Wanted: the visible front of a plug-in power supply, 200,000 a year, flame-retardant. Datum: case front, mid-width, underside; x across, z up, f forward.

It stops the module against a shelf opening 105.6 wide; neighbours sit at 110 pitch, and 1U limits the height. A flat steel plate lies behind it, with screws at x -47.4 and 36.3, z 20.4.

A fan behind the plate at x -25.3, z 20.8 has a 720 mm² ring. Its screws, on a 32 square with 5.6 heads, must be reachable.

The handle lies at f 8.5. Its rails' outer sides are at z 7.9 and 32.9, and at x -46.8 they reach f 12.3. Hold it shut there, releasing below 25 N. Its arms, 4 thick at z 9.9 and 30.9, need x 27 to 51 open; between them its stop bar needs x 40 to 51.

Show three 3 mm lamp rods, x 2.2, z 15, 20.4, 25.8. Show a flag, 4 high at z 20.4, at x 22.3 to 24.8 but not beyond 26. Thumbs push here.

Vents, hooks and windows in one piece call for a moulding: PC-ABS of V0 grade, 1.6 mm walls, 1 degree of draft. It measures 107 x 41.5 and is 6 deep, so it overlaps the opening by 0.7 mm each side and leaves 2.5 mm of air under the rails.

Fifty vents of 5 mm square open about 1,235 mm², 1.7 times the fan's ring. Four 6 mm holes let the fan screws through; four more vents run into them. Ribs behind the vents stand on the steel plate and carry a thumb's push. A wall at x 21 keeps warm air from the latch openings away from the fan.

Two hooks, 4 wide and about 1 thick, overlap the rails by roughly 0.5 mm. Bending them that far over 7 mm strains them 1.5 × 1 × 0.5 / 49 = 1.5%. I expect about 12 N to release; to be tested. The face is open under each barb, so the core forms it without a slide.

The flag's window spans x 22.6 to 25.4.

CAD program (CadQuery, mm):

```python
"""Front panel."""

import cadquery as cq
from math import cos, radians, sin

HEIGHT = 40.8
LENGTH = 265
SHEET = 0.8
MIDDLE = HEIGHT / 2
CLEAR = 2.9
HEAD = 4.1
FAN = 40
FAN_PITCH = 32
FAN_X, FAN_Z = -25.3, SHEET + FAN / 2
FAN_HOLES = [(FAN_X + i * FAN_PITCH / 2, FAN_Z + k * FAN_PITCH / 2) for i in (-1, 1) for k in (-1, 1)]
FAN_ACCESS = 6
PANEL_W, PANEL_H, PANEL_DEEP, PANEL_WALL = 107, 41.5, 6, 1.6
DRAFT, SHUT_OFF = 1, 3.5  # on walls, and where the mould's halves meet
PANEL_Y = LENGTH + PANEL_DEEP
PANEL_SCREWS = [(-47.4, MIDDLE), (36.3, MIDDLE)]
VENT, VENT_PITCH, VENT_ROWS, VENT_FIELDS = 5, 6.1, 6, ((-22.25, 7), (13, 2))  # middle and columns of each field
RIBS = ((-44, -1, 5), (6, 20.5, 5), (29.5, 35, 3))  # x from, x to and rows of the ribs behind the vents
BAFFLE_X, SIGHT = 21, (24, 2.8, 4)  # a wall that keeps warm air from the latch's slots off the fan; the flag's window
HOOK_X, HOOK_W, HOOK_H, HOOK_T, BARB, REST_X = -46.8, 4, 6.95, 1.1, 0.55, -51  # two hooks hold the handle shut with 12 N
PIVOT = (31.5, 258.5)
SWING = 30
LIFT = 2.5  # of the rails off the panel, so that the vents behind them draw air
REACH = PANEL_Y + LIFT - PIVOT[1]
RAIL = 4
RAIL_PITCH = 21
RAIL_Z, RAIL_EDGE = (MIDDLE - RAIL_PITCH / 2, MIDDLE + RAIL_PITCH / 2), (RAIL_PITCH + RAIL) / 2
HEEL = (REACH * cos(radians(SWING)) - (LENGTH - PIVOT[1])) / sin(radians(SWING))  # from the pivot to the stop bar's outer edge, which lands on the steel plate when the handle is open
HEEL_BAR = 4.3
NECK_SLOT_X, HEEL_SLOT_X, RAIL_SLOT = (27.1, 40), 51.2, RAIL + 0.5
LAMP_X = 2.2
LAMP_Z = [MIDDLE + 5.4 * k for k in (1, 0, -1)]
PIPE_D = 3


def beside_rails(points):
    """A section beside each rail of the handle, across the hooks' width; points: out from the rail's side, up from the panel's face."""
    section = cq.Workplane("YZ", origin=(-HOOK_X - HOOK_W / 2, 0, 0))
    for side in (-1, 1):
        section = section.polyline([(MIDDLE + side * (RAIL_EDGE + u), PANEL_DEEP + v) for u, v in points]).close()
    return section.extrude(HOOK_W)


def rounded_block(width, height, radius, deep):
    """A drafted block with rounded corners that stands on the rim's plane, in the middle of the panel."""
    outline = cq.Sketch().rect(width, height).vertices().fillet(radius)
    return cq.Workplane("XY", origin=(0, PANEL_H / 2, 0)).placeSketch(outline).extrude(deep, taper=DRAFT)


def panel_outside():
    """The panel's outer form; its rim lies on z = 0 and its face looks up, so that y is the height and x is mirrored."""
    top = HOOK_H + 1.5
    hooks = (  # still filled under their barbs
        cq.Workplane("XY", origin=(-HOOK_X, MIDDLE, PANEL_DEEP))
        .rect(HOOK_W, PANEL_H)
        .extrude(top, taper=SHUT_OFF)
        .intersect(beside_rails([(-BARB - 1, 0), (HOOK_T + 0.25, 0), (HOOK_T, top), (0.35, top), (-BARB, HOOK_H + 0.2), (-BARB, HOOK_H)]))
    )
    rest = (  # the handle's rest
        cq.Workplane("XY", origin=(-REST_X, MIDDLE, PANEL_DEEP))
        .slot2D(8, 1.2, 90)
        .extrude(LIFT, taper=DRAFT)
    )
    form = rounded_block(PANEL_W, PANEL_H, 1.5, PANEL_DEEP).faces(">Z").edges().fillet(1)
    return form.union(hooks).union(rest)


under = PANEL_DEEP - PANEL_WALL


def windows(points, width, height, radius):
    """Cutters for rounded openings through the panel's face."""
    return (
        cq.Workplane("XY", origin=(0, 0, under))
        .pushPoints(points)
        .rect(width, height)
        .extrude(PANEL_WALL)
        .edges("|Z")
        .fillet(radius)
    )


screws = [(-x, z) for x, z in PANEL_SCREWS]
panel = panel_outside().cut(rounded_block(PANEL_W - 2 * PANEL_WALL, PANEL_H - 2 * PANEL_WALL, 0.8, under))
panel = panel.union(cq.Workplane("XY").pushPoints(screws).circle(2.7).extrude(under, taper=-DRAFT))
panel = panel.edges().filter(lambda e: abs(e.Center().z - under) < 0.01).fillet(0.5)

for start, end, rows in RIBS:  # they stand on the front plate and carry a thumb's push
    panel = panel.union(
        cq.Workplane("XY", origin=(-(start + end) / 2, FAN_Z, under))
        .rarray(1, VENT_PITCH, 1, rows)
        .rect(end - start + 0.4, VENT_PITCH - VENT)
        .extrude(-under, taper=DRAFT)
    )
panel = panel.union(
    cq.Workplane("XY", origin=(-BAFFLE_X, PANEL_H / 2, under))
    .rect(VENT_PITCH - VENT, PANEL_H - PANEL_WALL)
    .extrude(-under, taper=DRAFT)
)

panel = (
    panel.copyWorkplane(cq.Workplane("XY", origin=(0, 0, PANEL_DEEP)))
    .pushPoints(screws)
    .cskHole(CLEAR, HEAD, 90)
    .pushPoints([(-x, z) for x, z in FAN_HOLES])
    .hole(FAN_ACCESS)
    .pushPoints([(-LAMP_X, z) for z in LAMP_Z])
    .hole(PIPE_D + 0.2)
)
panel = panel.cut(beside_rails([(-BARB - 1, -PANEL_WALL), (0.28, -PANEL_WALL), (0.2, HOOK_H - BARB - 0.2), (-BARB, HOOK_H), (-BARB - 1, HOOK_H)]))

vents = [
    (-x + (i - (columns - 1) / 2) * VENT_PITCH, FAN_Z + (k - (VENT_ROWS - 1) / 2) * VENT_PITCH)
    for x, columns in VENT_FIELDS
    for i in range(columns)
    for k in range(VENT_ROWS)
]
panel = panel.cut(windows(vents, VENT, VENT, 0.6))
panel = panel.cut(windows([(-SIGHT[0], MIDDLE)], *SIGHT[1:], 0.6))
panel = panel.cut(
    windows([(-(NECK_SLOT_X[0] + HEEL_SLOT_X) / 2, z) for z in RAIL_Z], HEEL_SLOT_X - NECK_SLOT_X[0], RAIL_SLOT + 0.3, 0.5)
)
panel = panel.cut(
    cq.Workplane("XY", origin=(-HEEL_SLOT_X, MIDDLE, under))
    .rect(HEEL_SLOT_X - PIVOT[0] - HEEL + HEEL_BAR + 0.5, RAIL_PITCH, centered=(False, True))
    .extrude(PANEL_WALL)
)

result = panel
```
